Close a drone's left wing tip, and carry its air probes there. Datum: the wing's end face, leading edge and flat bottom; mm.

- Wing: chord 188, 28 thick, flat-bottomed. Skin 0.7, with an inner web 119.5 behind the leading edge.
- Two 3.4 holes in the upper skin, 8.5 inboard, 20 and 102 back.
- Aileron hinge rod, 3 across: 124.5 back, 16.6 high, standing 8.5 out of the end. It presses with 15 N.
- Two forward-pointing probes, 8 across and up to 99 long: 14.5 and 49.5 outboard, 12 high, rear ends 12 back. Hoses and leads leave their rear.
- Pressure sensor, 24 x 20 x 8: centred 27.5 outboard, 62 back. Hoses run to it from the inner probe.
- Lift on the tip: 25 N in a gust.
- At most 90 outboard.

It must come off for service. 50 a year; rain, salt.

A rounded tip that also holds probes, sensor and hinge has no simple shape, so I print it in PA12, standing on its spigot. It reaches 82 mm outboard, with walls of about 1.1 to 1.5 mm.

The spigot goes 16 mm into the wing's nose cell with 0.3 mm of play. Two M3 screws through the skin enter heat-set inserts in it, so the cap can come off. They hold the 25 N of lift easily.

Each probe is glued into a collar, 20 mm deep, with an 8.4 mm bore. A 7.4 mm hole behind it forms a shoulder and passes hoses and leads. The collars taper forward to 10 mm. A 28 x 24 mm pad inside seats the pressure sensor, and its hoses run at least 9 mm below the upper skin. The blister on that skin, 0.8 mm high, is solid and lies between the probes, outboard of the hoses; they don't need it, and it can be left out.

A solid post with a 3.3 mm hole, 9 mm deep, supports the hinge rod.

The part in FreeCAD (millimetres):

```python
"""Left tip cap, on the aircraft's axes: x to the right wing, so that outboard is -x, y forward and z up. A station is -y.
The brief's datum lies at x = -1124.5, y = -414, z = 158."""

import math
import FreeCAD as App
import Part
from FreeCAD import Vector

UP = Vector(0, 0, 1)
RIGHT = Vector(1, 0, 0)
LEFT = Vector(-1, 0, 0)
FORE = Vector(0, 1, 0)
FIT = 0.3  # a side, between pieces that plug together
BOND = 0.2
INSERT_D = 4
INSERT_HOLE = 7
BOSS_D = 9
SPAN, CHORD, LEADING = 2413, 188, 414
TRAILING = LEADING + CHORD
TIP_X = 1124.5
WING_Z, THICKNESS, NOSE_H, NOSE_PART, EDGE_T, WING_SKIN = 158, 0.15, 11, 0.18, 1.2, 0.7  # flat-bottomed section
WEB_S = (533.5, 534.5)  # the skin's rear web
HINGE_S = 538.5
HINGE_Z = WING_Z + 16.6
HINGE_ROD = 3
HINGE_ROD_X = (753, 1133)
TIP_OUTLINE = [(414.1, 1189), (415, 1192), (417, 1195), (422, 1200), (430, 1203.5), (442, 1206), (456, SPAN / 2), (472, 1206), (493, 1203),
               (519, 1197), (545, 1189), (572, 1178), (TRAILING, 1163)]  # station, x
TIP_SCREW_X, TIP_SCREW_S = 1116, (434, 516)
PITOT_X = -1139
SHIELD_X = -1174
PROBE_D = 8
PROBE_END = 426
BLISTER_S, BLISTER_W, BLISTER_H = (432, 456), 20, 0.8
PROBE_Z = WING_Z + 12


def spot(x, station, z):
    return Vector(x, -station, z)


def seat(x, station, z, way):
    """A place and the way it faces: out of a screw's head, or along a unit's axis."""
    return spot(x, station, z), Vector(way).normalize()


def sunk(seats, depth):
    return [(place - way * depth, way) for place, way in seats]


def block(x0, x1, s0, s1, z0, z1):
    return Part.makeBox(x1 - x0, s1 - s0, z1 - z0, spot(x0, s1, z0))


def posts(seats, d, depth):
    """Round posts that run down from their seats."""
    return [Part.makeCylinder(d / 2, depth, place, -way) for place, way in seats]


def mirrored(piece):
    return piece.mirror(Vector(0, 0, 0), RIGHT)


def even(rows, count=12):
    """Rows at even steps, on curves that pass through the given ones and never overshoot them."""
    steps = [math.hypot(b[0] - a[0], max(abs(v - u) for u, v in zip(a[1:], b[1:]))) for a, b in zip(rows, rows[1:])]
    rates = [[(v - u) / h for u, v in zip(a, b)] for a, b, h in zip(rows, rows[1:], steps)]
    slopes = [rates[0], *([2 * p * q / (p + q) if p * q > 0 else 0 for p, q in zip(a, b)] for a, b in zip(rates, rates[1:])), rates[-1]]
    out = []
    for i in range(count - 1):
        s, k = i * sum(steps) / (count - 1), 0
        while s > steps[k]:
            s, k = s - steps[k], k + 1
        t, h = s / steps[k], steps[k]
        out.append([(1 + 2 * t) * (1 - t) ** 2 * a + t * (1 - t) ** 2 * h * p + t * t * (3 - 2 * t) * b + t * t * (t - 1) * h * q
                    for a, b, p, q in zip(rows[k], rows[k + 1], slopes[k], slopes[k + 1])])
    return out + [list(rows[-1])]


def foil(station):
    """Heights of the wing's lower and upper surface: NACA four-digit thickness on a flat bottom."""
    u = min(max((station - LEADING) / CHORD, 0), 1)
    low = WING_Z + NOSE_H * (1 - math.sqrt(1 - max(1 - u / NOSE_PART, 0) ** 2))
    thick = 10 * THICKNESS * CHORD * (0.2969 * u ** 0.5 - 0.126 * u - 0.3516 * u ** 2 + 0.2843 * u ** 3 - 0.1015 * u ** 4)
    return low, low + thick + EDGE_T * u ** 2


def foil_points(inset=0, end=TRAILING, count=28):
    """The section from the top of its end, round the nose, to where the flat bottom begins."""
    def surface(t):  # t runs from 1 on top through 0 at the nose to below 0 underneath
        station = LEADING + CHORD * t * t
        return Vector(station, foil(station)[1 if t > 0 else 0], 0)

    top, bottom, points = math.sqrt((end - LEADING) / CHORD), -math.sqrt(NOSE_PART), []
    for t in [top * (1 - k / count) for k in range(count)] + [bottom * k / (count // 2) for k in range(count // 2 + 1)]:
        way = (surface(t - 0.002) - surface(min(t + 0.002, 1))).normalize()
        point = surface(t) + Vector(-way.y, way.x, 0) * inset
        points.append((point.x, point.y))
    return [(end, points[0][1]), *points[1:-1], (points[-1][0], WING_Z + inset)]


def foil_face(x, points):
    """A chain of arcs through the points, closed by the flat bottom."""
    chain = [spot(x, *point) for point in points]
    corner = spot(x, points[0][0], points[-1][1])
    edges = [Part.Arc(*chain[k:k + 3]).toShape() for k in range(0, len(chain) - 2, 2)]
    edges += [Part.LineSegment(chain[-1], corner).toShape(), Part.LineSegment(corner, chain[0]).toShape()]
    return Part.Face(Part.Wire(edges))


def wing_prism(x0, x1, inset=0, end=TRAILING):
    """The wing's section, or a part of its chord, drawn out from x0 to x1."""
    return foil_face(x0, foil_points(inset, end)).extrude(RIGHT * (x1 - x0))


def on_wing(x, station):
    """A seat square to the wing's upper surface."""
    slope = foil(station + 0.5)[1] - foil(station - 0.5)[1]
    return seat(x, station, foil(station)[1], Vector(0, slope, 1))


TIP_SCREWS = [on_wing(TIP_SCREW_X, s) for s in TIP_SCREW_S]
CELL = WING_SKIN + BOND  # what is bonded inside the skin stands so far in from its outside


def tip_section(x0, station, x1, low, high):
    nose = x1 - 0.6 * (high - low) - 1
    reach = nose + (x1 - nose) * 4 / 3
    sides = Part.makePolygon([spot(nose, station, high), spot(x0, station, high), spot(x0, station, low), spot(nose, station, low)])
    curve = Part.BezierCurve()
    curve.setPoles([spot(nose, station, low), spot(reach, station, low), spot(reach, station, high), spot(nose, station, high)])
    return Part.Wire([*sides.Edges, curve.toShape()])


def loft(sections):
    return Part.makeLoft(sections, True, False, False, 8)


def make_right_tip_cap():
    inner, rows = TIP_X - 16, [(s, x, *foil(s)) for s, x in TIP_OUTLINE]
    hollow = loft([tip_section(TIP_X + 1.5, s, x - 1.5, low + 1.1, high - 1.2) for s, x, low, high in even(rows[2:-1])])
    hollow = hollow.cut(posts([seat(HINGE_ROD_X[1] + 2, HINGE_S, HINGE_Z, RIGHT)], 9, 12))
    mouth = wing_prism(inner, TIP_X + 2, CELL + 1.6, end=WEB_S[0] - 2)
    mouth = mouth.cut(posts(sunk(TIP_SCREWS, CELL), BOSS_D, INSERT_HOLE))
    cap = loft([tip_section(TIP_X, *row) for row in even(rows, 26)])
    cap = cap.fuse(wing_prism(inner, TIP_X + 1, WING_SKIN + FIT, end=WEB_S[0] - FIT))
    cap = cap.cut(hollow)
    cap = cap.cut(mouth)
    cap = cap.cut(posts(sunk(TIP_SCREWS, -1), INSERT_D, INSERT_HOLE + CELL + 1))
    cap = cap.cut(posts([seat(TIP_X, HINGE_S, HINGE_Z, LEFT)], HINGE_ROD + FIT, HINGE_ROD_X[1] - TIP_X + 0.5))
    return cap.removeSplitter()


PROBES = [seat(x, PROBE_END, PROBE_Z, FORE) for x in (PITOT_X, SHIELD_X)]
SENSOR_X, SENSOR_S, SENSOR_Z = -1152, 476, WING_Z + 4

x, (front, rear) = (PITOT_X + SHIELD_X) / 2, BLISTER_S
# a solid rise on the upper skin, between the probes; it runs out to a point
blister = wing_prism(SHIELD_X, PITOT_X, -BLISTER_H)
blister = blister.cut(wing_prism(SHIELD_X, PITOT_X, 0.6, end=WEB_S[0]))
corners = [spot(x - BLISTER_W / 2, front, PROBE_Z), spot(x + BLISTER_W / 2, front, PROBE_Z), spot(x, rear, PROBE_Z)]
wedge = Part.Face(Part.makePolygon([*corners, corners[0]])).extrude(UP * 30)
wedge = wedge.makeFillet(2.5, [e for e in wedge.Edges if e.BoundBox.ZLength > 29])
blister = blister.common(wedge)

cap = mirrored(make_right_tip_cap())
for place, way in PROBES:
    socket = Part.makeCylinder(6.2, 12, place - way * 2, way)
    socket = socket.fuse(Part.makeCone(6.2, 5, 10, place + way * 10, way)).removeSplitter()
    cap = cap.fuse(socket)
cap = cap.fuse(blister)
cap = cap.fuse(block(SENSOR_X - 14, SENSOR_X + 14, SENSOR_S - 12, SENSOR_S + 12, WING_Z + 0.6, SENSOR_Z))
cap = cap.cut(posts(sunk(PROBES, -21), PROBE_D + 2 * BOND, 21))
cap = cap.cut(posts(PROBES, PROBE_D - 0.6, 3))

result = cap.removeSplitter()
Part.show(result)
```
